We need a floor plate for a palletizing robot's tube frame, 200 a year. It closes the frame and carries the cabinet. Datum: the column's axis, on top of the tubes.

The frame is a T: 830 mm wide from x −1005 to 550, then 1,580 wide to x 870. The column's bed, 380 square, is centred on the datum and stands 22 above the tubes; it must stay free.

The frame takes M5 screws at (−955, ±335), (−80, ±365) and (820, ±390), which may not stand proud. Covers with 2 mm skirts are fixed from above by M5 by 8 screws at y ±228, x −880, −640, −400, −290, −150, −50 and 160. The fork pockets, tubes 200 wide centred on x −360 and 200, run under those at −400, −290 and 160, and have 8 mm holes there for the screws' tips. An earth lead needs an M5 point at (−480, 80).

The largest open bay below is 445 by 630. A fitter may step there with 1,000 N. Floors get wet.

Threads and countersinks set the thickness. An M5 countersink is 2.85 mm deep. In 3 mm plate it would leave almost nothing, and a thread would have fewer than four turns. In 5 mm it leaves 2.15 mm, and the cover screws get six turns, so the covers need no nuts underneath.

A foot in the largest bay, taken by a strip 200 mm wide, gives 1,000 × 445 / 4 / 833 = 134 MPa, under the 235 of S235. The rest of the plate helps.

The outline follows the frame in one piece, cut by laser. A 400 mm square opening leaves 10 mm round the column's bed, so the column bolts down on steel and not on painted sheet. Six holes are countersunk and fifteen tapped, all in a jig. The plate weighs about 64 kg; its cut edges are broken by 0.3 mm, and it is powder coated, with the threads plugged and a land 15 mm across masked round the earth point: the earth lead must bear on bare steel.

The part in build123d (millimetres):

```python
"""Deck. The origin is on the column's axis in the plate's top face, 5 above the tubes."""

from build123d import *

TUBE = 100
SLEEVE_X = (-360, 200)  # fork pockets
BASE_X0, CROSS_X0, BASE_X1 = -1005, 550, 870
SPINE_W, CROSS_W = 830, 1580
RAIL_Y = (SPINE_W - TUBE) / 2
DECK_T = 5
DECK_SCREWS = [(x, side * y) for x, y in ((BASE_X0 + TUBE / 2, 335), (sum(SLEEVE_X) / 2, RAIL_Y), (BASE_X1 - TUBE / 2, 390)) for side in (-1, 1)]
EDGE_BREAK = 0.3  # ground by hand on the deck's cut edges
BED = 380
SHEET = 2
CAB_X1 = -340
CAB_W = 430
CAB_Y = CAB_W / 2
SKIRT_SCREW_Y = CAB_Y + 13
SHELL_SCREWS_X, MID_SCREWS_X, END_SCREWS_X = (-880, -640, -400), (-290, -150), (-50, 160)
DECK_EARTH = (CAB_X1 - 140, 80)
CLEAR = {3: 3.4, 4: 4.5, 5: 5.5, 6: 6.6, 8: 9, 12: 13.5, 16: 17.5}
SUNK_HEAD = 2.24  # ISO 10642, in thread diameters


def cut_edges(sheet, thickness=SHEET):
    """The square edges along both sides of a sheet's cuts. Round holes take screws, and are left out."""
    normals = {}
    for face in sheet.faces():
        for edge in face.edges():
            normals.setdefault(edge, []).append(face.normal_at(edge @ 0.5))
    square = [edge for edge, sides in normals.items() if abs(sides[0].dot(sides[-1])) < 0.1]
    return ShapeList(edge for edge in square if not edge.is_closed and abs(edge.length - thickness) > 1e-3)


def skirt_screws(xs):
    return [(x, side * SKIRT_SCREW_Y) for x in xs for side in (-1, 1)]


deburred = True

with BuildPart() as deck:
    with BuildSketch():
        half = [(BASE_X1, CROSS_W / 2), (CROSS_X0, CROSS_W / 2), (CROSS_X0, SPINE_W / 2), (BASE_X0, SPINE_W / 2)]
        Polygon(*half, *[(x, -y) for x, y in reversed(half)], align=None)
        RectangleRounded(BED + 20, BED + 20, 10, mode=Mode.SUBTRACT)  # round the bed plate
    extrude(amount=-DECK_T)
    with Locations(*DECK_SCREWS):
        CounterSinkHole(CLEAR[5] / 2, SUNK_HEAD * 2.5, counter_sink_angle=90)
    with Locations(*skirt_screws(SHELL_SCREWS_X + MID_SCREWS_X + END_SCREWS_X), DECK_EARTH):
        Hole(2.5)
    if deburred:
        chamfer(cut_edges(deck, DECK_T), EDGE_BREAK)

result = deck.part
```
